A motor driver board lies in a pocket of an aluminium joint arm, which is its heat sink. This part goes between board and pocket floor.

Positions run along the arm from the joint's axis, and across from its centre line.
- Pocket: 45.6 to 106 mm, 38 mm wide. A lead opening in its floor, 20 mm wide, ends at 55 mm.
- Board: 46.6 to 105 mm, 36.4 mm wide, with a notch for leads 20 mm wide that reaches in to 52.5 mm.
- M3 screws at 50.5 and 101 mm, 14.5 mm to each side, in a floor only 4 mm thick. The board is 1.6 mm thick and the screws are 6 mm long.
- Live terminal pins face the floor, which is relieved there: 8.4 x 15.4 mm at 60 mm, and 8.4 x 11.9 mm at 99.5 mm, long side across.
- Heat: about 8 W, 2 % of 13 A at 29.6 V.
- It must insulate the 29.6 V supply, which rises to 36 V when the motors feed back. 400 a year.

The pad has to carry heat, insulate, and give way to low solder on the board's back, which a soft filled silicone sheet does in one piece. Bare metal would short the board, and air would insulate it.

The board's parts sit on the face away from the floor. At 1 mm thick the pad covers low solder, such as filled vias, on the board's back and leaves the screws 3.4 mm of thread in the 4 mm floor. Through-hole pins commonly stand out 1 to 1.5 mm and could pierce it, so the board must have none outside the floor's two reliefs. About 1,710 mm² of contact remain. With a 2 W/mK grade the pad adds 0.001 / (2 × 0.00171) = 0.29 K/W, or about 2 K at 8 W.

Its outline follows the board, with the same notch, so that the leads come up freely. Two slots the size of the floor's reliefs let the terminal pins pass without piercing the sheet. Four 3.4 mm holes clear the screws.

It is die-cut flat, so one cutting tool makes outline, slots and holes together.

The model, in OpenSCAD:

```openscad
// Thermal pad.

$fn = 96;

CLEAR = 3.4;  // M3
DRIVER_X = [46.6, 105];
DRIVER_W = 36.4;
DRIVER_PAD_T = 1;
DRIVER_SCREWS = [[50.5, -14.5], [50.5, 14.5], [101, -14.5], [101, 14.5]];
DRIVER_SUPPLY = [99.5, 0];
DRIVER_MOTOR = [60, 0];
TERMINALS = [[DRIVER_SUPPLY, 2], [DRIVER_MOTOR, 3]];  // poles of the screw terminals, 17.5 A and 1.5 mm2 each
TERMINAL_PITCH = 3.5;
TERMINAL_RELIEF = 8.4;
DRIVER_NOTCH = [52.5, 20];  // how far in it reaches, and its width; leads come up through it
eps = 0.01;

// The arc of radius r that rounds corner p between its neighbours a and b.
function rounded(a, p, b, r) =
    let (
        u = (a - p) / norm(a - p),
        v = (b - p) / norm(b - p),
        half = acos(u * v) / 2,
        centre = p + (u + v) / norm(u + v) * r / sin(half),
        start = p + u * r / tan(half) - centre,
        from = atan2(start[1], start[0]),
        sweep = sign(cross(v, u)) * (180 - 2 * half),
        steps = ceil($fn * abs(sweep) / 360)
    )
    [for (i = [0 : steps]) centre + r * [cos(from + sweep * i / steps), sin(from + sweep * i / steps)]];

// A face from corners [x, y, radius].
module outline(corners) {
    n = len(corners);
    points = [for (c = corners) [c[0], c[1]]];
    polygon([
        for (k = [0 : n - 1])
            each rounded(points[(k + n - 1) % n], points[k], points[(k + 1) % n], corners[k][2])
    ]);
}

module terminal_reliefs() {
    for (terminal = TERMINALS)
        translate(terminal[0])
            hull()
                for (side = [-1, 1])
                    translate([0, side * (terminal[1] - 1) * TERMINAL_PITCH / 2])
                        circle(d = TERMINAL_RELIEF);
}

module driver_plan() {
    x0 = DRIVER_X[0];
    x1 = DRIVER_X[1];
    notch = DRIVER_NOTCH[0];
    width = DRIVER_NOTCH[1];
    w = DRIVER_W / 2;
    outline([
        [x0, -w, 3.5], [x1, -w, 3.5], [x1, w, 3.5], [x0, w, 3.5],
        [x0, width / 2, 1], [notch, width / 2, 1.5],
        [notch, -width / 2, 1.5], [x0, -width / 2, 1]
    ]);
}

difference() {
    linear_extrude(DRIVER_PAD_T)
        driver_plan();
    translate([0, 0, -eps])
        linear_extrude(DRIVER_PAD_T + 2 * eps) {
            terminal_reliefs();
            for (screw = DRIVER_SCREWS)
                translate(screw)
                    circle(d = CLEAR);
        }
}
```
